- Sets the height of a gearmotor so that its drive chain has the right tension. Six a year.
- Datum: the top of the motor's steel base.
- The driven shaft's axis is 193.85 mm below the datum and 20 mm to one side of the motor's output axis.
- The output axis is 115 mm above the motor's own foot.
- Both sprockets have 19 teeth. The chain has 52 links of 19.05 mm pitch and no tensioner.
- The foot is 160 by 190 mm, with four M10 bolts on 130 by 164 mm.
- The motor weighs 28 kg and reverses often, so it must not rock or creep.

The chain gives the answer. With equal sprockets, 52 links need (52 − 19)/2 = 16.5 pitches between the shafts, or 314.3 mm. With 20 mm of side offset, the height has to be 313.7 mm. The base and motor supply 193.85 + 115 = 308.85 mm, so about 4.8 mm is missing. Stock plate of 4.76 mm fills that within a tenth of a millimetre.

That holds for the drawn sizes only. The base and the driven shaft's hangers are welded in place, and 1 mm of error in height leaves the chain 2 mm too short to close, or 2 mm too long. So the height from the shaft's axis to the top of the base is measured on each crane before its shim is made. The right thickness is 198.7 mm less that height; where 4.76 mm plate falls short, thin steel shims of the same outline make up the rest, and where it is too thick, a thinner plate is used.

A slotted base with jack screws would adjust more finely, but it can slip under a reversing drive. A full plate can't. As the chain wears, the shim is exchanged for a thicker one.

It covers the whole 160 by 190 mm foot, so the motor can't rock, and has four 11 mm holes for the bolts. S235 is enough in pure compression. The shim is laser-cut, and zinc plated rather than painted, since soft paint under a bolted foot would settle and loosen the bolts.

The model, in build123d:

```python
"""Drive shim."""

from collections import namedtuple
from build123d import *

UP = (0, 0, 1)
DOWN = (0, 0, -1)
SIDES = (-1, 1)
ON_BASE = (Align.CENTER, Align.CENTER, Align.MIN)
Hole = namedtuple("Hole", "at along d depth tap ream blind", defaults=(False, False, False))
T_SHIM = 4.76
PITCHES = {5: 0.8, 6: 1, 8: 1.25, 10: 1.5, 12: 1.75, 16: 2, 20: 2.5}  # ISO 261 coarse threads
CLEAR = {5: 5.5, 6: 6.6, 8: 9, 10: 11, 12: 13.5, 16: 17.5}  # ISO 273 clearance holes
DRIVE_FEET = (130, 164)
DRIVE_FOOT = (160, 190, 15)


def corners(size):
    return [(a * size[0] / 2, b * size[1] / 2) for a in SIDES for b in SIDES]


def through(points, d, thickness, **how):
    """Holes down through a plate that lies on z = 0."""
    return tuple(Hole((x, y, thickness), DOWN, d, thickness, **how) for x, y in points)


def drill(holes):
    """Cuts holes in the part being built. A blind thread has its core drilled three pitches deeper."""
    for hole in holes:
        with Locations(Plane(Vector(hole.at) - Vector(hole.along), z_dir=hole.along)):
            Cylinder(hole.d / 2, hole.depth + (1 if hole.blind else 3), align=ON_BASE, mode=Mode.SUBTRACT)
            if hole.blind:
                Cylinder((hole.d - PITCHES[hole.d]) / 2, hole.depth + 1 + 3 * PITCHES[hole.d], align=ON_BASE, mode=Mode.SUBTRACT)


def plate(sketch, thickness, holes=()):
    with BuildPart() as part:
        extrude(sketch.sketch, thickness, dir=UP)
        drill(holes)
    return part.part


size = DRIVE_FOOT[:2]
thickness = T_SHIM
holes = through(corners(DRIVE_FEET), CLEAR[10], T_SHIM)
corner = 3

with BuildSketch() as sketch:
    RectangleRounded(*size, corner)

result = plate(sketch, thickness, holes)
```
